- Holds the lower pivot pin of a swing jib on its column. Datum: the pivot axis at this part's top face.
- Column: 150 mm square steel section, corners of 16 mm radius, its axis 180 mm behind the datum, one corner toward the pivot.
- Pin: a 70 mm flange on the top face, drawn down by an M16 bolt from below with a 50 mm washer.
- A stop plate stands above on spacers 18 mm across, with four M10 bolts 42 mm to either side and 56 mm ahead and behind. The rear two reach 12 mm below the top face. The front two pass through and also hold a 5 mm arm underneath.
- That arm turns up 88 mm ahead; stay short of it.
- Loads: 800 N down; 2.9 kN sideways in any direction, 11.5 mm above the top face; 370 N m about the pivot from the stops.
- Dry, dusty room; 60 a year.

The bracket is a cantilever between column and pin, so I make it one flat piece: 15 mm S235, laser-cut, then drilled and tapped, and welded to the column.

A vee in its back grips both front faces of the column, 70 mm along each from the corner. Its inner radius is 12 mm against the column's 16, which leaves 1.7 mm at the corner, so the flats touch first.

The rear bolt holes are tapped M10, because those bolts end inside the plate; the front ones are 11 mm clearance holes. A width of 116 mm leaves 16 mm from bolt centre to edge, and the nose ends 74 mm ahead.

The weakest section runs through the rear holes. Weight and tilt give (800 N × 56 mm + 2.9 kN × 19 mm) / 3,600 mm³ = 28 MPa. Side load and stop torque add about 22 MPa in the plane of the plate. S235 yields at 235.

The part in OpenSCAD (millimetres):

```openscad
// Lower bracket. On the pivot axis, z = 0 is its underside, 15 below the datum on its top face; the column lies toward +y.

$fn = 96;
eps = 0.01;

CLEAR_10 = 11;
COLUMN = 150;
COLUMN_R = 16;
PLATE_T = 15;
PIVOT_OUT = 180;
BRACKET_NOSE = 74;
BRACKET_W = 116;
BRACKET_R = 16;
BRACKET_GRIP = 70;
PIN_HOLE = 16.5;
STACK = [42, 56];

// Points of an arc, from one angle to the other.
function arc(centre, r, from, to) =
    let (steps = ceil($fn * abs(to - from) / 360))
    [for (i = [0:steps])
        let (a = from + (to - from) * i / steps)
        centre + r * [cos(a), sin(a)]];

// The vee round the front corner of the column, that far off its faces and that far along them, from right to left.
function column_corner(gap, grip) =
    let (
        vee = PIVOT_OUT - (COLUMN / 2 + gap) / cos(45),
        reach = grip * cos(45),
        r = COLUMN_R - 4 + gap
    )
    concat(
        [[reach, vee + reach]],
        arc([0, vee + r / cos(45)], r, -45, -135),
        [[-reach, vee + reach]]
    );

// A hole down through the plate.
module drilled(d) {
    translate([0, 0, -eps])
        cylinder(d = d, h = PLATE_T + 2 * eps);
}

// Its vee grips the two front faces of the column.
module lower_bracket_sketch() {
    vee = column_corner(0, BRACKET_GRIP);
    shoulder = vee[0][0] + vee[0][1] - BRACKET_W / 2;
    x = BRACKET_W / 2 - BRACKET_R;
    y = -BRACKET_NOSE + BRACKET_R;
    difference() {
        polygon(concat(
            arc([x, y], BRACKET_R, -90, 0),
            [[BRACKET_W / 2, shoulder]],
            vee,
            [[-BRACKET_W / 2, shoulder]],
            arc([-x, y], BRACKET_R, 180, 270)
        ));
        circle(d = PIN_HOLE);
    }
}

module lower_bracket() {
    difference() {
        linear_extrude(PLATE_T)
            lower_bracket_sketch();
        for (side = [-1, 1]) {
            translate([side * STACK[0], STACK[1], 0])
                drilled(10);
            translate([side * STACK[0], -STACK[1], 0])
                drilled(CLEAR_10);
        }
    }
}

lower_bracket();
```
